Inside a power supply, air flowing from back to front must be steered into the fins of a heat sink instead of slipping past beside them. From the case's lower left front corner (x right, y back, z up, mm), the fins fill x 29.5 to 47 up to z 36.2 and end at y 118, and a transformer begins at y 122; hot devices stand against the sink from x 47 to about 52.5, a capacitor of 25 diameter lies along y with its axis at x 68, z 22.1, and a choke further forward, at x 3.5 to 27.5, still needs some air. The board's top is at z 9.6 and a flat plastic film at z 37.35 forms the ceiling; sink and devices are live, at up to 400 V, and reach about 95 °C, and 200,000 are needed a year.

Live metal close by calls for an insulator, and 95 °C with a flame rating suits polycarbonate V0. A 0.5 mm sheet is cut with a steel-rule die and folded hot, so there is no mould to pay for.

The sheet hangs in the 4 mm gap between sink and transformer, 1.5 mm behind the fins. A flange 12 mm deep and 51 mm wide is glued to the ceiling and passes 0.65 mm above the sink.

The lower edge follows what stands there:

- Over the fins it stops at z 35.5, so they are open to the air.
- Beside them, from x 47.5 to 54.5, it drops to z 13 and closes the devices' lane, 1 mm from the capacitor.
- Further right it slopes up round the capacitor with at least 1 mm of clearance.
- On the left it ends at z 25 and leaves 15 mm above the board, so that the choke still gets air.

The model, in CadQuery:

```python
"""Air baffle. It hangs from the top liner and shuts the lanes beside the mains sink, so that the air passes its fins."""

import cadquery as cq

H = 38.5
T = 0.8  # sheet
ROOF = H - T
FILM = 0.25
CLIP_T = 0.1
CEILING = ROOF - CLIP_T - FILM  # underside of the top liner, the film that forms the ceiling; CLIP_T is the room above it for its adhesive
BAFFLE_Y, BAFFLE_T, BAFFLE_FLANGE = 120, 0.5, 12
BAFFLE_EDGE = [(10, 25), (28.5, 25), (28.5, 35.5), (47.5, 35.5), (47.5, 13), (54.5, 13), (54.5, 28), (61, 34.5)]  # x, z: open at the fins, and round the capacitor

t, left, right, low = BAFFLE_T, BAFFLE_EDGE[0][0], BAFFLE_EDGE[-1][0], min(z for x, z in BAFFLE_EDGE)

outline = (
    cq.Workplane("XZ", origin=(0, BAFFLE_Y, 0))
    .polyline(BAFFLE_EDGE + [(right, H), (left, H)])
    .close()
    .extrude(BAFFLE_FLANGE)
    .edges("|Y and (not >Z)")
    .fillet(0.5)
)

# bent sheet, with an inner bend radius of t
baffle = (
    cq.Workplane("YZ", origin=(left, 0, 0))
    .moveTo(BAFFLE_Y - BAFFLE_FLANGE, CEILING)
    .lineTo(BAFFLE_Y - 2 * t, CEILING)
    .tangentArcPoint((BAFFLE_Y, CEILING - 2 * t), relative=False)
    .lineTo(BAFFLE_Y, low)
    .lineTo(BAFFLE_Y - t, low)
    .lineTo(BAFFLE_Y - t, CEILING - 2 * t)
    .tangentArcPoint((BAFFLE_Y - 2 * t, CEILING - t), relative=False)
    .lineTo(BAFFLE_Y - BAFFLE_FLANGE, CEILING - t)
    .close()
    .extrude(right - left)
    .intersect(outline)
)

result = baffle
```
